We need the rear wall of a small machine tower, 10 a year. It closes the tower, steadies a cutter block and carries an air valve. The knife's thrust closes in the front wall, so this one sees only light loads.

Datum: x from the middle foot screw, z from the base's top.

- Base: three M4 screws from below at x -42, 0 and 42, reaching 10.5 mm in, 4 mm behind the wall's inner face.
- Cutter block, against the inner face: M5 screws at x -9.5 and 8.5, z 27.
- Spacer, against the inner face: M5 at x 37.5, z 33.5.
- Two M8 screws with 13 mm heads further in, at (-23.75, 23.25) and (22.75, 69.75), must be reachable from behind.
- Valve, 15 mm thick, on the inner face: two M3 x 20 screws from inside at x 48.3, z 217 and 233. Its body ends at z 237.

Workshop air, with lint and wax.

The foot decides the thickness. An M4 thread has to run up into the edge, and 8 mm leaves 2 mm of metal on each side of it. I tap 12 mm deep for the 10.5 mm that the screws reach.

6061 plate, milled flat with the outer face up, suits ten a year. The three foot holes follow in a jig, since they enter from the edge. The plate is then anodised.

The wall is 118 mm wide and 237 mm high, so it ends flush with the valve's body. The upper M3 thread then sits 4 mm under the edge, with 2.5 mm of metal over it. Both M3 holes are tapped right through; the screws engage 5 mm. The M5 screws get 5.5 mm clearance holes, which let the block and spacer settle before tightening. Two 15 mm holes lie in line with the M8 screws, so a key can tighten these with the wall in place. The upper corners are rounded to 8 mm for the hand.

The part in CadQuery (millimetres):

```python
"""Rear plate. Origin: on the lower edge of the outer face, 44 mm to the right of the middle foot screw as seen from inside.
So x here is the brief's x less 44; z is the same, and the inner face lies at y = -8."""

from math import radians, tan
import cadquery as cq

BOTH = (-1, 1)
PITCH = {3: 0.5, 4: 0.7, 5: 0.8, 6: 1, 8: 1.25, 10: 1.5, 12: 1, 22: 1.5}
TAP_DRILL = {3: 2.5, 4: 3.3, 5: 4.2, 8: 6.8, 22: 20.5}
CLEARANCE = {3: 3.4, 4: 4.5, 5: 5.5, 6: 6.6, 8: 9}
BASE_T = 10
UNDER = 50
DECK = UNDER + BASE_T
PLATE_X1, PLATE_T, PLATE_R = 16, 8, 8
REAR_PLATE_X0, REAR_PLATE_H = -102, 237
PLATE_SCREW_X = (-86, -44, -2)
SPACER_X = -6.5
SPACER_Z = 93.5
LIMIT_HOLE_X = 3.3
LIMIT_HOLES = (4, 20)
HOME_VALVE_X = 1
HOME_VALVE_Z = 273
CUT_X, CUT_Z = -44.5, 106.5
CUT_SQUARE = 46.5
STANDOFFS = [(CUT_X + s * CUT_SQUARE / 2, CUT_Z + s * CUT_SQUARE / 2) for s in BOTH]
BED_REAR_SCREWS = [(-9, -19.5), (9, -19.5)]


def tapped(size, depth, spare=3):
    """A tapped blind hole with a drill point, from the origin up along z."""
    drill_r = TAP_DRILL[size] / 2
    drill_depth = depth + spare * PITCH[size]
    return (
        cq.Workplane("XZ")
        .polyline([
            (0, 0),
            (size / 2, 0),
            (size / 2, depth),
            (drill_r, depth),
            (drill_r, drill_depth),
            (0, drill_depth + drill_r / tan(radians(59))),
        ])
        .close()
        .revolve(360, (0, 0), (0, 1))
    )


def on_plate(spots):
    return [(x, z - DECK) for x, z in spots]


REAR_SCREWS = [(CUT_X + u, CUT_Z + v) for u, v in BED_REAR_SCREWS]
HOME_SCREWS = [(HOME_VALVE_X + LIMIT_HOLE_X, HOME_VALVE_Z + z) for z in LIMIT_HOLES]

plate = (
    cq.Workplane("XZ")
    .moveTo(REAR_PLATE_X0, 0)
    .lineTo(PLATE_X1, 0)
    .lineTo(PLATE_X1, REAR_PLATE_H)
    .lineTo(REAR_PLATE_X0, REAR_PLATE_H)
    .close()
    .extrude(PLATE_T)
    .edges("|Y and >Z")
    .fillet(PLATE_R)
)

# cutter block and spacer
plate = (
    plate.copyWorkplane(cq.Workplane("XZ"))
    .pushPoints(on_plate([*REAR_SCREWS, (SPACER_X, SPACER_Z)]))
    .circle(CLEARANCE[5] / 2)
    .cutThruAll()
)

# way for the cutter screws
plate = (
    plate.copyWorkplane(cq.Workplane("XZ"))
    .pushPoints(on_plate(STANDOFFS))
    .circle(15 / 2)
    .cutThruAll()
)

# home valve, M3 tapped through
plate = (
    plate.copyWorkplane(cq.Workplane("XZ"))
    .pushPoints(on_plate(HOME_SCREWS))
    .circle(3 / 2)
    .cutThruAll()
)

# foot
foot_hole = tapped(4, 12)
for x in PLATE_SCREW_X:
    plate = plate.cut(foot_hole.translate((x, -PLATE_T / 2, 0)))

result = plate
```
